Part of a robot joint's brake: with power off it rises and stops a turning star. Heights run from the floor of its guide.

- Guide: an 8 mm bore, 8 mm deep, vented in the floor.
- A coil spring, 3.8 mm outside, lifts it with 0.7 to 1.1 N. The spring needs 7 mm of length with the part down.
- Star: 2 mm thick, from 9.5 to 11.5 mm. Its arms' tips pass 2.1 mm from the guide's axis. The part must clear them when down, and catch at least 1.5 mm of their thickness after a stroke of 2.5 mm.
- Encoder ring: in the wrists it turns 2 mm from the guide's axis, from 15.2 mm up. The part must clear it, up and down.
- A solenoid's plunger pushes it down from above. With the part down, the plunger's tip stands at 17 mm.
- Side force: 7.8 N m from the star. Its arm's flank is slanted, so the force passes only 16 mm from the star's axis: about 490 N, on a line less than 2 mm long.
- Dry. It must never jam.
- Six in each arm, 6,000 a year.

The star's blow lands on a line less than 2 mm long, so the pin is 42CrMo4, turned, hardened to 54 HRC and ground. Ground to 7.95 mm, it slides in its 8 mm guide with 0.05 mm of play, so that a spring of about 1 N can lift it.

The body is 9 mm long. Down, it stops 0.5 mm under the star; up, its top is level with the star's upper face, so all but its 0.3 mm chamfer catches, which is 1.7 mm. Then 5.5 mm still sits in the guide.

The spring hides in a 4.2 mm bore, 7 mm deep. That leaves the top 2 mm of the body solid, exactly where the star strikes.

A 3 mm stem carries on to 17 mm to meet the plunger. It is thin because the arms sweep past 2.1 mm from the axis, which leaves 0.6 mm. The wrists' encoder ring, at 2 mm, leaves 0.5 mm. A 0.5 mm fillet eases its root.

CAD program (CadQuery, mm):

```python
"""Brake pin."""

import cadquery as cq

EDGE = 0.3
PIN_D = 8
PIN_BODY = 9
PIN_STEM_D = 3
PIN_LENGTH = 17
PIN_BORE = 4.2
PIN_BORE_DEPTH = 7

r, stem = (PIN_D - 0.05) / 2, PIN_STEM_D / 2

profile = (
    cq.Workplane("XZ")
    .moveTo(0, PIN_BORE_DEPTH)
    .lineTo(PIN_BORE / 2, PIN_BORE_DEPTH)
    .lineTo(PIN_BORE / 2, 0)
    .lineTo(r - EDGE, 0)
    .lineTo(r, EDGE)
    .lineTo(r, PIN_BODY - EDGE)
    .lineTo(r - EDGE, PIN_BODY)
    .lineTo(stem + 0.5, PIN_BODY)
    .tangentArcPoint((stem, PIN_BODY + 0.5), relative=False)
    .lineTo(stem, PIN_LENGTH - EDGE)
    .lineTo(stem - EDGE, PIN_LENGTH)
    .lineTo(0, PIN_LENGTH)
    .close()
)

result = profile.revolve(360, (0, 0, 0), (0, 1, 0))
```
